- One of six stacked plates that push a tomato through a slicer's fixed blades; each runs in the 9.2 mm gap between two blades, the top one above the last.
- Datum: slicer's middle with the pusher fully forward; x to the rear, y across.
- Blades: at 35° to x through the datum, rising towards +y; edges 6 behind that line, backs 7 ahead of it.
- Fruit: up to 75 across, laid in from above with the pusher back. The slanted edges press it towards -y.
- Blade holders limit the path to y = ±54.
- Stack: M6 screws at (-25, -36) and (5, -15), with 14 mm spacers.
- Handle foot: front face at x = 16, y = -27 to 3.
- About 12 N a plate. Juice, daily washing.
- 9,000 a year.

At 9,000 a year a compound die pays, so the plate is a flat blank of 5052-H32, pierced and cut in one stroke and then tumbled. At 2 mm thick it leaves over 3 mm to the blades on either side.

The pocket has a 42 mm radius for fruit of up to 37.5 mm radius. Its back lies at x = -55, so at full stroke the whole pocket has passed the blades' edges and the fruit is cut through. The arm on the -y side lies 5° off the blades and holds the fruit against their sideways push. It ends at x = -73, short, to let the fruit in. The arm on the +y side reaches on to x = -108 and closes the pocket there.

The plate is 104 mm wide, 2 mm inside the path on each side. Its rear edge at x = 13 clears the handle by 3 mm. Holes are 6.2 mm and all corners are rounded.

The long arm is the weak spot: I estimate that 40 N across its tip bends it for good.

CAD program (CadQuery, mm):

```python
"""Pusher plate."""

import cadquery as cq

PLATE_T, POCKET_R = 2, 42
POST_HOLE_D = 6.2
PLATE_OUTLINE = [  # x, y, corner radius
    (-108, 52, 1.5), (-108, 48, 1.5), (-55, 37, POCKET_R),  # leading arm and pocket
    (-55, -30, POCKET_R), (-73, -45, 2), (-65, -52, 6),  # trailing arm, 5 degrees off the blades, and short, to let the fruit in
    (-28, -52, 8), (13, -22, 6), (13, -3, 6),  # back
    (-49, 52, 3)]
POSTS = [(-25, -36), (5, -15)]

plate = (
    cq.Workplane("XY")
    .polyline([corner[:2] for corner in PLATE_OUTLINE])
    .close()
    .extrude(PLATE_T)
)
for x, y, radius in PLATE_OUTLINE:
    corner = cq.selectors.NearestToPointSelector((x, y, PLATE_T / 2))
    plate = plate.edges("|Z").edges(corner).fillet(radius)

plate = (
    plate.faces(">Z")
    .workplane(origin=(0, 0, 0))
    .pushPoints(POSTS)
    .hole(POST_HOLE_D)
)

result = plate
```
